One of two upright walls joining running gear and deck in a driverless vehicle. 400 a year. Positions: (from the middle, tail positive; height above floor), mm.

- Pivot pins, 25 diameter, at (-250, 100) and (355, 115); this wall takes up to 4.5 and 3.5 kN.
- Deck load: 8.3 kN near the middle.
- A 130 diameter reducer passes at (0, 100), moving 12 up and down.
- 6 mm cross members at ±95 and ±330, deck underside at 326.
- 6 mm floors between them, underside at 27.
- End beams at ±454, from 215 up.
- Pin keepers: two M6, 44 apart, centred at (-250, 122.5) and (375, 137.5).
- 6 mm shelf at (225, 94); 12 mm stops at ±55 and ±435, 209 high.
- Casters sweep up to 111 high beyond 350 at the nose and 390 at the tail, and up to 95 from 380.
- Cables cross at 262, in grommets for 50 mm holes, at -395, -212.5, 165, 255 and 395; each side of the vehicle uses some of these.
- Must locate these for welding.

Everything welded to this plate meets it with a flat edge or face, so I cut it from 6 mm S235 by laser and let slots do the locating. Cross members drop into half-laps open at the top; floors enter notches in the bottom edge.

The reducer needs 65 + 12 = 77 mm of radius, so the arch has 82. That leaves 144 mm of depth above it. If the two walls carried the whole load, 8.3 kN between the pins gives 1.2 kN m and 59 MPa there. A pin's 4.5 kN on 25 x 6 mm is 30 MPa.

Both ends stop at 120 high, above the casters. The tail pin lies too low for that edge, so a haunch reaches down round it and leaves 15 mm of steel beside the hole. Five 50 mm holes let cables through on either side of the vehicle. Pin holes are reamed to 25 mm after welding, in line with the outer frame. Cut at that size, they would leave the reamer nothing to true, so the laser cuts them to 24. That leaves 0.5 mm all round, for the slots' 0.2 mm of play either way and the pull of the welds. I ask the outer frame's designer to have its 32 mm holes for the pins' heads cut to 31 for the same reason. Two 6.6 mm holes hold the plate on the router while its edges are broken.

The part in build123d (millimetres):

```python
"""Long wall."""

from build123d import *

CLEARANCE = {3: 3.4, 4: 4.5, 5: 5.5, 6: 6.6, 8: 9, 10: 11}  # screw holes, ISO 273
HEIGHT = 330
SKIN = 4
WEB = 6
PAD = 12
TAB = 40
TAB_PLAY = 0.4
FRAME_LOW, FRAME_TOP = 27, HEIGHT - SKIN
FLOOR_TOP = FRAME_LOW + WEB
WALL_END, WALL_END_Z, ARCH_R, WALL_HAUNCH = 490, 120, 82, (62, 75)
CROSS_INNER = 95
CROSS_OUTER = 330
OUTRIGGER_Z = 215
HALF_LAP = 270
CROSS_YS = (-CROSS_OUTER, -CROSS_INNER, CROSS_INNER, CROSS_OUTER)
BAY_Y = (CROSS_INNER + CROSS_OUTER) / 2
FLOOR_TAB_Y = 60
BEAM_Y = 454
WAY_D = 50
TRUNK_Z = 262
WALL_WAYS = (-395, -BAY_Y, 165, 255, 395)
ARM_H = 60
ARM_FROM = CROSS_OUTER + WEB / 2
ARM_TOP = FLOOR_TOP + ARM_H
SHELF_Y = 225
TOOLING_D = CLEARANCE[6]
WALL_TOOLING = (BAY_Y, 190)
WHEEL_D = 200
AXLE_Z = WHEEL_D / 2
PIVOT_Y = -250
LEVER_AT = (355, 115)
PIVOTS = ((PIVOT_Y, AXLE_Z), LEVER_AT)
PIN_D, REAMING = 25, 1  # the laser cuts the pin holes smaller by what is reamed out after welding
PIN_FLAT = 8.5
KEEPER_PITCH = 44
KEEPER_UP = PIN_FLAT + 14
KEEPER_SHIFTS = (0, 20)  # the lever's keeper stands aft of the cross member
BUFFER_ARM = 185
LUG_Z = OUTRIGGER_Z - PAD
BAR_TAB_YS = (-55, 55)
SENSOR_PLATE = 4
SENSOR_Z = ARM_TOP + SENSOR_PLATE
CUT = Mode.SUBTRACT


def both(points):
    """An outline from its right half."""
    return [*points, *[(-u, v) for u, v in reversed(points)]]


def holes(d, points, plane=Plane.XY):
    with BuildSketch(plane) as sketch:
        with Locations(*points):
            Circle(d / 2)
    return sketch.sketch


BUFFER_YS = (PIVOT_Y - BUFFER_ARM, PIVOT_Y + BUFFER_ARM)
LUG_YS = (BUFFER_YS[0], -BUFFER_YS[0])
KEEPERS_AT = [(y + shift, z + KEEPER_UP) for (y, z), shift in zip(PIVOTS, KEEPER_SHIFTS)]


def tab_slots(*slots):
    """Slots for tabs in an upright plate, each as (y, z, along y, along z)."""
    with BuildSketch(Plane.YZ) as sketch:
        for y, z, length, high in slots:
            with Locations((y, z)):
                Rectangle(length + TAB_PLAY, high + TAB_PLAY)
    return sketch.sketch


SHELF_SLOT = (SHELF_Y, SENSOR_Z - WEB / 2, TAB, WEB)

with BuildPart() as wall:
    with BuildSketch(Plane.YZ) as outline:
        Polygon(*both([(ARM_FROM, FRAME_LOW), (ARM_FROM, WALL_END_Z), (WALL_END, WALL_END_Z), (WALL_END, OUTRIGGER_Z),
                       (BEAM_Y, OUTRIGGER_Z), (BEAM_Y, FRAME_TOP)]), align=None)
        Polygon((ARM_FROM, WALL_END_Z - WALL_HAUNCH[1]), (ARM_FROM + WALL_HAUNCH[0], WALL_END_Z), (ARM_FROM, WALL_END_Z), align=None)  # under the lever's pivot
        fillet([v for v in outline.vertices() if abs(v.Y - WALL_END_Z) < 1], 15)
        with Locations((0, AXLE_Z - ARCH_R)):  # arch over the reducer
            SlotCenterToCenter(2 * ARCH_R, 2 * ARCH_R, rotation=90, mode=CUT)
        with Locations(*[(y, HALF_LAP) for y in CROSS_YS]):
            Rectangle(WEB + TAB_PLAY, FRAME_TOP, align=(Align.CENTER, Align.MIN), mode=CUT)
    extrude(amount=WEB / 2, both=True)
    floors = [(e * BAY_Y + k * FLOOR_TAB_Y, FRAME_LOW, TAB, 2 * WEB - TAB_PLAY) for e in (-1, 1) for k in (-1, 1)]
    extrude(tab_slots(SHELF_SLOT, *floors, *[(y, LUG_Z + PAD / 2, TAB / 2, PAD) for y in (*LUG_YS, *BAR_TAB_YS)]), WEB, both=True, mode=CUT)
    extrude(holes(WAY_D, [(y, TRUNK_Z) for y in WALL_WAYS], Plane.YZ), WEB, both=True, mode=CUT)
    extrude(holes(PIN_D - REAMING, PIVOTS, Plane.YZ), WEB, both=True, mode=CUT)
    extrude(holes(TOOLING_D, both([WALL_TOOLING]), Plane.YZ), WEB, both=True, mode=CUT)
    extrude(holes(6, [(y + k * KEEPER_PITCH / 2, z) for y, z in KEEPERS_AT for k in (-1, 1)], Plane.YZ), WEB, both=True, mode=CUT)

result = wall.part
```
